A motor's upper end needs closing. The end face of its tubular shell, 84 mm outside and 80 mm bore, is the datum. The part must centre itself in the shell and hold a 6003 bearing, 35 mm across, lying 0 to 10 mm below the datum, so firmly that it locates the rotor lengthwise. A wave spring under the lower bearing presses the rotor upward. Four M4 through-bolts come up from below at (±33, ±33). The windings, 70 mm across, end 14.5 mm below. On them, 23.5 mm from the axis at its nearest, lies a thermal cut-out that rises to 9.5 mm below the datum.
On top it carries a terminal block with M3 screws at (0, ±25), two earth screws and a passage for three leads. A cover of 79.6 mm bore, sealed by a gasket 1.6 mm thick when clamped, rests its screw seats 14.7 mm above the datum at (0, ±35). The motor stands outdoors; 6,000 are made yearly.

So many bosses on one plate suit die casting, and A380 fills thin walls and conducts to earth. The plate is 5 mm thick and 89 mm across, with four lugs for the bolts. Their holes are tapped M4 in the plate, so no nuts are needed.

Below it a spigot of 79.95 mm, with an O-ring groove, enters the shell. The bearing boss reaches 11 mm down and stays clear of the windings by 3.5 mm and of the cut-out beside it by 2 mm. Spigot and seat are turned in one chucking, which keeps the rotor central. The seat is 34.98 mm: warmed by 60 °C it grows about 0.045 mm, drops over the bearing and grips it on cooling. In a hot motor the grip doesn't last: with shield and bearing both 60 °C warmer, the aluminium has outgrown the steel by about 0.02 mm, which is all the interference there is. The spring then keeps the bearing against the seat's shoulder, and so locates the rotor.

On top, a rim of 78.8 mm centres gasket and cover. Two posts, 9.7 mm high and tapped M4, stop the cover, so its screws can't crush the gasket. The leads pass a 10 mm hole at (28, 0).

The part in build123d (millimetres):

```python
"""Top shield."""

from math import acos, cos, radians, sin, tan
from build123d import *

PITCH = {3: 0.5, 4: 0.7, 5: 0.8, 6: 1, 10: 1.5}
HOOD_GAP = 1.6
SHORT_DRAFT = 3
ROOT = 0.8
SHELL_BORE = 80
FLANGE_D = 89
FLANGE_H = 5
LUG_R = 5
TIES = [(x, y) for x in (-33, 33) for y in (-33, 33)]
LIP_D, LIP_BORE, LIP_H, GROOVE_D, GROOVE_Z, GROOVE_W = SHELL_BORE - 0.05, 72, 6, 77.6, 1.5, 2
LIP = [(LIP_D, 0), (LIP_D, GROOVE_Z), (GROOVE_D, GROOVE_Z), (GROOVE_D, GROOVE_Z + GROOVE_W),
       (LIP_D, GROOVE_Z + GROOVE_W), (LIP_D, LIP_H - 0.5), (LIP_D - 1, LIP_H)]
LIP_INSIDE = [(LIP_BORE, 0), (LIP_BORE + 1, LIP_H)]
BEARING_D = 35
SEAT_RELIEF = 25
TOP_BOSS = 11
TOP_SEAT = BEARING_D - 0.02  # N7; the shield is warmed to 80 C, drops over the locating bearing and grips it as it cools
TOP_MOUTH = [(TOP_SEAT + 1, -TOP_BOSS), (TOP_SEAT, 1 - TOP_BOSS), (TOP_SEAT, 0)]
HOOD_D = 84.8
HOOD_WALL = 2.6
LEDGE = 10.7
RIM_D, RIM_H = HOOD_D - 6, 3.5  # a rim on the top shield centres the gasket and the cover
POSTS, POST_H, POST_TAP = [(0, -35), (0, 35)], HOOD_GAP + LEDGE - HOOD_WALL, 9  # the cover seats on them
GROMMET = (28, 0)
GROMMET_D = 10
EARTHS = [(-16, 23), (16, 23)]
BLOCK_SCREWS = [(0, -25), (0, 25)]
FLIP = Rot(X=180)


def level(z):
    return Plane.XY.offset(z)


def at(points, z):
    return [(x, y, z) for x, y in points]


def half_section(outside, inside=()):
    """The face that revolves into a turned piece; both outlines run upward."""
    foot = [] if inside and inside[0][1] == outside[0][1] else [(0, outside[0][1])]
    head = [] if inside and inside[-1][1] == outside[-1][1] else [(0, outside[-1][1])]
    return ring_section([*foot, *outside, *head, *inside[::-1]])


def ring_section(points):
    with BuildSketch(Plane.XZ) as sketch:
        Polygon(*[(d / 2, z) for d, z in points], align=None)
    return sketch.sketch


def flange_outline():
    """A round motor flange that runs out into four lugs."""
    reach = Vector(TIES[0]).length
    spread = acos((FLANGE_D / 2 - LUG_R) / reach)
    x, y = cos(spread), sin(spread)
    with BuildSketch() as sketch:
        Circle(FLANGE_D / 2)
        with PolarLocations(0, 4, 45):
            Polygon((0, 0), (FLANGE_D / 2 * x, -FLANGE_D / 2 * y), (FLANGE_D / 2 / x, 0), (FLANGE_D / 2 * x, FLANGE_D / 2 * y), align=None)
        fillet(sketch.vertices().sort_by_distance((0, 0, 0))[-4:], LUG_R)
    return sketch.sketch


def drafted(outline, start, end, angle=SHORT_DRAFT, edge=0):
    """A prism that narrows from height start to height end, where its edge is rounded; a number is a diameter."""
    with BuildPart() as prism:
        with BuildSketch(level(start)):
            add(outline) if isinstance(outline, Sketch) else Circle(outline / 2)
        extrude(amount=end - start)
        draft(prism.faces().filter_by(Plane.XY, reverse=True), level(start), angle if end > start else -angle)
        if edge:
            fillet(edges_at(prism, end), edge)
    return prism.part


def core_hole(d, depth, pitch=0):
    """Diameter, full depth and tip depth of the drill under a blind tapped or reamed hole."""
    core, end = (d - pitch, depth + 1.6 * pitch) if pitch else (round(d - 0.2, 1), depth + 0.6)
    return core, end, end + core / 2 * tan(radians(20))


def blind(d, depth, pitch=0):
    """A tapped or reamed hole, downward from z = 0."""
    core, end, tip = core_hole(d, depth, pitch)
    with BuildPart() as hole:
        revolve(ring_section([(0, -tip), (core, -end), (core, -depth), (d, -depth), (d, 0), (0, 0)]), Axis.Z)
    return hole.part


def edges_at(part, z):
    return [e for e in part.edges() if abs(e.bounding_box().min.Z - z) + abs(e.bounding_box().max.Z - z) < 0.02]


def roots(part, z):
    """The edges at which bosses stand on the faces at that height."""
    floors = [face for face in part.faces().filter_by(Plane.XY) if abs(face.center().Z - z) < 0.01]
    return [edge for face in floors for wire in face.inner_wires() for edge in wire.edges()]


def turned(outside, inside=()):
    with BuildPart() as piece:
        revolve(half_section(outside, inside), Axis.Z)
    return piece.part


def top_casting():
    """The top shield without its turned spigot."""
    with BuildPart() as shield:
        add(drafted(flange_outline(), 0, FLANGE_H, edge=1.2))
        add([drafted(BEARING_D + 9, 0, -TOP_BOSS), *[Pos(p) * drafted(8.4, FLANGE_H, FLANGE_H + POST_H, 2) for p in POSTS]])
        fillet(roots(shield, 0) + roots(shield, FLANGE_H), 0.5)
        add(drafted(SEAT_RELIEF + 2, -TOP_BOSS, 1.5, edge=ROOT), mode=Mode.SUBTRACT)
        add(Pos(Z=FLANGE_H) * turned([(RIM_D, 0), (RIM_D - 0.3, RIM_H)], [(RIM_D - 4.5, 0), (RIM_D - 4, RIM_H)]))
    return shield.part


with BuildPart() as shield:
    add(top_casting())
    add(FLIP * turned(LIP, LIP_INSIDE))
    add(turned(TOP_MOUTH), mode=Mode.SUBTRACT)
    for d, places in ((4, [*TIES, *EARTHS]), (3, BLOCK_SCREWS), (GROMMET_D, [GROMMET])):
        with Locations(*places):
            Hole(d / 2)
    add([Pos(p) * blind(4, POST_TAP, PITCH[4]) for p in at(POSTS, FLANGE_H + POST_H)], mode=Mode.SUBTRACT)

result = shield.part
```
